- Clicks into flutes on a clamp's nut, so that vibration doesn't walk it round; a spanner must override it both ways.
- Measure from the nose's tip, at rest in a flute, backward along the pin.
- Nut: stainless sleeve Ø13, flutes 0.6 deep, their edges 2.6 apart.
- Hole: Ø6, flat floor at 11.3. The nut's surface is 0.5 behind the tip.
- Keeper: a Ø2.5 screw point, centred at 6.3, reaching to 2.45 from the pin's axis. It must hold the pin when the nut is away, yet allow 0.8 forward and at least 1 back.
- Spring: outside Ø3, free length 11, 3.5 N/mm. It should press with 7 N at rest.
- Dry indoor air, 150 °C, many clicks each week.
- 1,500 a year.

The nose rubs over steel edges at every click, so I turn it from 420 stainless and harden it. Its radius of 2.5 mm lets it sit on both edges of a flute, without play, and ride out again in either direction.

The body is 5.9 mm across, 0.1 under the hole, and 9.4 mm long. There is little length behind it, so the spring goes inside: a 3.2 mm bore, 7.1 deep, starts the spring at 2.3 mm. Up to the floor at 11.3 it is 9 mm long, 2 mm compressed, and presses with 7 N.

A waist of 4.7 mm runs from 3.65 to 8.35 mm. The screw's point stands in it, clear by 0.1 mm, and allows 0.8 mm forward and 1.4 back. At full stroke the pin's rear is still 0.5 mm off the floor. The wall at the waist is 0.75 mm, enough for a few newtons.

The part in build123d (millimetres):

```python
"""Detent pin. The tip of its nose is on z = 0."""

from math import sqrt
from build123d import *

PIVOT_X = -38
BREAK = 0.3
SCREW_X = -25.7
DOG_D = 2.5
DETENT_D = 5.9
DETENT_L = 9.4
DETENT_WAIST = 4.7
DETENT_BORE = 3.2
DETENT_BORE_L = 7.1
NOSE_R = 2.5
NOSE_H = 1
NOSE_REACH = 6  # from the bolt's axis, in a flute
DETENT_OUT = 0.8  # stroke in reserve, to follow a slack nut
DETENT_IN = 1.4
NOSE_X = PIVOT_X + NOSE_REACH
NOSE_D = 2 * sqrt(NOSE_H * (2 * NOSE_R - NOSE_H))
WAIST_FROM = SCREW_X - NOSE_X - DOG_D / 2 - DETENT_IN  # behind the nose
WAIST_TO = SCREW_X - NOSE_X + DOG_D / 2 + DETENT_OUT


def corner(sketch, x, y):
    return sketch.vertices().sort_by_distance((x, y, 0))[0]


body, waist = DETENT_D / 2, DETENT_WAIST / 2
with BuildPart() as pin:
    with BuildSketch(Plane.XZ) as profile:
        with BuildLine():
            RadiusArc((0, 0), (NOSE_D / 2, NOSE_H), -NOSE_R)
            Polyline((NOSE_D / 2, NOSE_H), (body, NOSE_H), (body, WAIST_FROM), (waist, WAIST_FROM), (waist, WAIST_TO),
                     (body, WAIST_TO), (body, DETENT_L), (0, DETENT_L), (0, 0))
        make_face()
        chamfer([corner(profile, body, z) for z in (NOSE_H, DETENT_L)], BREAK)
    revolve(axis=Axis.Z)
    with Locations((0, 0, DETENT_L)):
        Hole(DETENT_BORE / 2, DETENT_BORE_L)

result = pin.part
```
